- Carries the type and serial data of a transformer valve.
- Sits on the left side of the valve's painted steel body: a flat face 150 mm high and 30 mm wide, with 0.5 mm broken edges.
- The lettering needs a clear field of at least 22 x 28 mm. It is put on separately.
- The body can be drilled up to 6 mm deep there; nothing may go through to the oil.
- Must stay on and stay readable for 30 years outdoors, with the body at up to 100 °C. No load beyond handling.
- It should not stand out more than 3 mm, fixings included.
- Needed: 4,000 a year.

Thirty years on hot steel is a lot to ask of glue, so the plate is riveted at its four corners. The holes are 2.3 mm, for 2 mm grooved pins that are hammered into blind holes in the body.

I cut it by laser from 0.8 mm aluminium 5052 and anodise it; the sheet doesn't rust and needs no die. With the pins' round heads it stands out 2 mm.

At 26 x 46 mm it stays inside the flat of the 30 mm side. The holes are 15 mm apart across and 35 mm apart in height, which leaves a field 31 mm high between the rivet heads, over the full width. Each hole's centre is 5.5 mm from the edges, so the sheet doesn't bulge when the pins are driven. The corners are rounded to 1 mm, so they don't catch on gloves.

The part in CadQuery (millimetres):

```python
"""Nameplate."""

import cadquery as cq

PLATE_W, PLATE_H, PLATE_T, PLATE_R = 26, 46, 0.8, 1
RIVET_HOLE = 2.3
RIVET_GRID = (15, 35, 2, 2)

result = (
    cq.Workplane("XY")
    .box(PLATE_W, PLATE_H, PLATE_T, centered=(True, True, False))
    .edges("|Z")
    .fillet(PLATE_R)
    .faces(">Z")
    .workplane(origin=(0, 0, PLATE_T))
    .rarray(*RIVET_GRID)
    .hole(RIVET_HOLE)
)
```
